The last axis of a welding robot has a low gear ratio, and its motor turns slowly during a seam. A small added inertia on the motor shaft is wanted to steady it. The same part has to finish off the belt pulley.

- Inertia to add: at least 50 g cm².
- Pulley: 22.2 mm across its teeth, 8 mm bore. The part bears on its outer end and clamps it.
- Shaft: M3 thread in its end, which lies 0.3 mm inside the pulley's.
- Belt: its back runs at 24.3 mm diameter round the pulley and must not slip off outward.
- A cover lies 4.5 mm beyond the pulley's end; radially there is room for 50 mm diameter.
- Speed up to about 1,550 rpm.
- Quantity: 1,500 a year.

Depth is scarce and diameter is not, and inertia grows with the fourth power of diameter. A thin, wide disc is therefore right.

In C45 steel, 40 mm across and 3 mm thick, it weighs about 29 g and adds ½ × 29 × 2² = 58 g cm². The same disc in aluminium would give about 20 and miss the target.

It stands 8 mm proud of the belt's back all round, so it also serves as the pulley's outer flange. With 3 mm of thickness, 1.5 mm remains to the cover. A raised screw head would use that up, so the centre hole is countersunk for an M3 screw that finishes flush.

The disc is plain turned work. Turning the rim and the hole about one axis keeps it balanced enough at this speed. Blackening is sufficient protection under the cover.

The part in CadQuery (millimetres):

```python
"""Flywheel. z runs outward along the shaft from the motor's mounting face; the pulley's outer end, on which the disc bears, is at z = 21.5."""

import cadquery as cq

BELT_WIDTH = 6
BELT_OUT = 18
PULLEY_FACE = BELT_WIDTH + 1
PULLEY_END = BELT_OUT + PULLEY_FACE / 2
DISC_THICK = 3


def end_disc(d):
    """Held by a countersunk screw ISO 10642 M3."""
    return (
        cq.Workplane("XY", origin=(0, 0, PULLEY_END))
        .circle(d / 2)
        .extrude(DISC_THICK)
        .edges("%CIRCLE")
        .chamfer(0.3)
        .faces(">Z")
        .workplane()
        .cskHole(3.4, 6.8, 90)
        .faces("<Z")
        .edges(cq.selectors.RadiusNthSelector(0))
        .chamfer(0.3)
    )


result = end_disc(40)
```
